An enclosed printing machine has a front that leans back at the top, and this member forms the leaning edge on each side of its frame. Measured from the frame's front face and the floor, it joins an upright 40 mm square, centred 20 mm back, to a level roof member 40 mm square, centred 1,730 mm up. The outer faces must break at 1,510 mm height on the front and 240 mm back on the top, which is at 1,750 mm, so the leaning face lies at 45°. Both neighbours have corners of 4 mm radius. The cover's gas struts lift the upper end with about 170 N. The frame stands indoors, and 50 members are needed a year.

Both neighbours are 40 mm square, so the same section in S235 lets all four faces run on without steps. Each joint turns 45°; sawing both ends at 22.5° halves that angle, so equal sections meet edge to edge and can be welded all round. The length is 323 mm on the centreline, 339 mm on one face and 306 mm on the opposite one.

The wall is 2 mm. Taken as a cantilever, the tube sees 170 N × 228 mm = 39 N·m. On a section modulus of about 3,470 mm³ that is 11 MPa, far below the steel's 235 MPa. Strength would allow less, but a thinner wall is easier to burn through when welding.

Two saw cuts make the whole part. There are no holes, and it is powder coated with the finished frame.

The model, in build123d:

```python
"""Slope, laid along x from the middle of its lower mitre, not in its place in the frame; the long face, at y = 20, is the outer one."""

import math
from build123d import *

CUT = Mode.SUBTRACT
UP = (0, 0, 1)
RIGHT = (1, 0, 0)
BACK = (0, 1, 0)


def both(size, middle=0):
    return middle - size, middle + size


WIDTH, DEPTH, HEIGHT = 1674, 780, 1750
TUBE, TUBE_WALL, TUBE_R = 40, 2, 4
HALF = TUBE / 2
INNER = WIDTH / 2 - TUBE                       # the posts' inner faces
REAR_Y = DEPTH - HALF
CASTOR_H, FOOT_T = 110, 12
BOTTOM_Z, RACK_Z, SILL_Z = 180, 765, 1030      # tops of the three rails
SLOPE, SLOPE_RUN = 45, 240
KNEE_Z = HEIGHT - SLOPE_RUN
MITRE_TAN = math.tan(math.radians(SLOPE / 2))
MITRE = HALF * MITRE_TAN
BAY_H = SILL_Z - TUBE - RACK_Z
MULLION_D = 20
REAR_H = HEIGHT - TUBE - SILL_Z
AXES = {"x": (Plane.YZ, 1, RIGHT), "y": (Plane.XZ, -1, BACK), "z": (Plane.XY, 1, UP)}


def push(sketch, axis, span, mode):
    plane, sign, way = AXES[axis]
    extrude(plane.offset(sign * min(span)) * sketch, amount=max(span) - min(span), dir=way, mode=mode)


def prism(axis, span, corners, mode=Mode.ADD):
    """An outline through corners (u, v) or (u, v, radius), extruded along an axis."""
    with BuildSketch() as outline:
        Polygon(*[corner[:2] for corner in corners], align=None)
        for u, v, *radius in corners:
            if radius and radius[0]:
                fillet(outline.vertices().sort_by_distance((u, v))[0], radius[0])
    push(outline.sketch, axis, span, mode)


def pads(axis, span, centres, size, r=0, mode=Mode.ADD):
    """A pattern of rectangles with corner radius r, extruded along an axis."""
    with BuildSketch() as pattern:
        with Locations(*centres):
            if not r:
                Rectangle(*size)
            elif r < min(size) / 2:
                RectangleRounded(*size, r)
            else:
                SlotOverall(max(size), min(size), rotation=90 * (size[1] > size[0]))
    push(pattern.sketch, axis, span, mode)


def tube_radius(wall):
    return TUBE_R + wall - TUBE_WALL


def tube(length, start=0, end=0, size=(TUBE, TUBE), wall=TUBE_WALL):
    """Hollow section along x, its ends mitred in the xy plane."""
    pads("x", (-TUBE, length + TUBE), [(0, 0)], size, tube_radius(wall))
    pads("x", (-TUBE, length + TUBE), [(0, 0)], [s - 2 * wall for s in size], tube_radius(0), CUT)
    a, b = (TUBE * math.tan(math.radians(angle)) for angle in (start, end))
    prism("z", both(TUBE), [(-a, -TUBE), (length - b, -TUBE), (length + b, TUBE), (a, TUBE)], Mode.INTERSECT)


POST_FOOT = CASTOR_H + FOOT_T
TUBES = {"front post": (KNEE_Z - MITRE - POST_FOOT, 0, SLOPE / 2),
         "slope": ((SLOPE_RUN + MITRE - HALF) / math.cos(math.radians(SLOPE)), -SLOPE / 2, SLOPE / 2),
         "roof tube": (REAR_Y - SLOPE_RUN - MITRE, -SLOPE / 2, 45),
         "rear post": (HEIGHT - HALF - POST_FOOT, -45, 0),
         "cross rail": (2 * INNER, 0, 0), "side rail": (DEPTH - 2 * TUBE, 0, 0), "rack post": (BAY_H, 0, 0),
         "cabinet post": (RACK_Z - TUBE - BOTTOM_Z, 0, 0), "mullion": (REAR_H, 0, 0, (MULLION_D, TUBE))}

with BuildPart() as p:
    tube(*TUBES["slope"])

result = p.part
```
